- Stiffens the steel lid of a flameproof box, so that its flat joint stays shut in an explosion.
- Quantity: 180 a year, three to a lid.
- Lid: 15 mm thick in the middle, but 13 beyond x = ±170; the ribs are welded across its top at y = −160, 10 and 265 mm.
- Lid screws stand in rows at x = ±210 from the rib's middle, with heads of 18.
- Test pressure: 12 bar, acting over a width of 397.
- The cover above leaves 160 mm of height in the middle, but only 30 at x = ±192.
- A pedestal flange of 216 stands at y = 135, between two ribs.
- The lid weighs about 46 kg with its ribs, and is lifted off by slings that need a hold on them.
- Under a rain cover, outdoors.

The middle rib supports a strip of lid 212 mm wide. At 1.2 N/mm², between screw rows 420 apart, that strip sees about 5.6 kN m if its ends are taken as free to turn. Plate alone would reach 5.6 × 10⁶ / (212 × 15² / 6) = 704 N/mm², twice the yield of S355.

A web 80 mm high and 9.5 thick raises the section to 1.85 × 10⁶ mm⁴, and the stress at its crest falls to about 237 in the middle. The bending fades toward the ends, so the rib slopes from a crest 180 long down to 20 mm, which also passes under the cover. The slope is stressed most where the lid thins to 13 mm: about 330 some 171 mm out, 7% under the yield of 355. Ends only 15 mm high would let it reach about 380 there, 7% over the yield. At 384 mm long it stops 9 mm short of the screw heads.

Two 22 mm holes, 70 to each side and 45 up, take the slings. Profile and holes come from one laser cut in S355 plate, the lid's own grade for welding.

CAD program (FreeCAD, mm):

```python
"""Lid rib. Keeps the lid flat, and so its flame path shut, under the pressure of an explosion inside. Its holes take the slings that lift the lid.
The origin is the middle of its foot; x runs along the rib, and y is the height above the lid"""

import FreeCAD as App
import Part
from FreeCAD import Vector

WALL = 9.53
RIB_L = 384
RIB_H = 80
RIB_CREST = 180
RIB_END = 20  # at 15 the slope would yield where the lid thins
SLING_HOLE = 22
SLING_AT = (70, 45)

half = [(RIB_L / 2, 0), (RIB_L / 2, RIB_END), (RIB_CREST / 2, RIB_H)]
outline = half + [(-x, y) for x, y in half[::-1]]
points = [Vector(x, y, -WALL / 2) for x, y in outline]
part = Part.Face(Part.makePolygon(points + points[:1])).extrude(Vector(0, 0, WALL))

for x, y in (SLING_AT, (-SLING_AT[0], SLING_AT[1])):
    part = part.cut(Part.makeCylinder(SLING_HOLE / 2, WALL + 2, Vector(x, y, -WALL / 2 - 1)))

result = part
Part.show(result)
```
